Each of two camera windows on an underwater vehicle has an acrylic pane under a screwed aluminium bezel. A ring between them has to keep metal off the acrylic.

Heights are from the hull's face, on the window's axis:
- pane: 80 mm across, rim 6 mm high; its middle, 57.5 mm across, stands 2 mm above the rim
- bezel: bore 80.8 mm up to 8 mm, then 74.2 mm up to its top at 15 mm
- below the pane, a 2.5 mm O-ring is squeezed by 0.6 mm and pushes it up against the ring
- the camera looks out through the middle 58 mm with a wide lens

The ring lives in pool water and must not shine into the picture. Two are needed a year.

Acrylic cracks where metal presses on it, so the ring is black acetal: softer than the bezel, steady in water and dull to the camera. It is a round part with two steps, turned from rod and parted off.

A flange 80 mm across and 2 mm thick fills the space between the pane's rim and the bezel's shoulder, 6 to 8 mm above the hull. It spreads the clamping round the whole rim.

The 74 mm body runs on up inside the bezel with 0.1 mm of play a side. It ends at 14 mm, 1 mm below the bezel's top, where knocks don't reach it.

The bore is 58 mm for the first 2 mm and so clears the pane's raised middle by 0.25 mm. From there it opens to 66 mm, about 34° a side, to keep its edge out of the wide view.

The model, in CadQuery:

```python
"""Window ring. z = 0 is the flange's underside, 6 mm above the hull's face; +z points out of the hull."""

import cadquery as cq

APERTURE = 58
WINDOW_D = 80
RING_D, RING_FLANGE, RING_H, RING_MOUTH = 74, 2, 8, 66

RING_RIM = [(RING_D / 2 - 0.5, RING_H), (RING_D / 2, RING_H - 0.5), (RING_D / 2, RING_FLANGE), (WINDOW_D / 2, RING_FLANGE), (WINDOW_D / 2, 0)]
RING_BORE = [(RING_MOUTH / 2, RING_H), (APERTURE / 2, RING_FLANGE), (APERTURE / 2, 0)]

ring = (
    cq.Workplane("XZ")
    .polyline(RING_RIM + RING_BORE[::-1])
    .close()
    .revolve(360, (0, 0, 0), (0, 1, 0))
)

result = ring
```
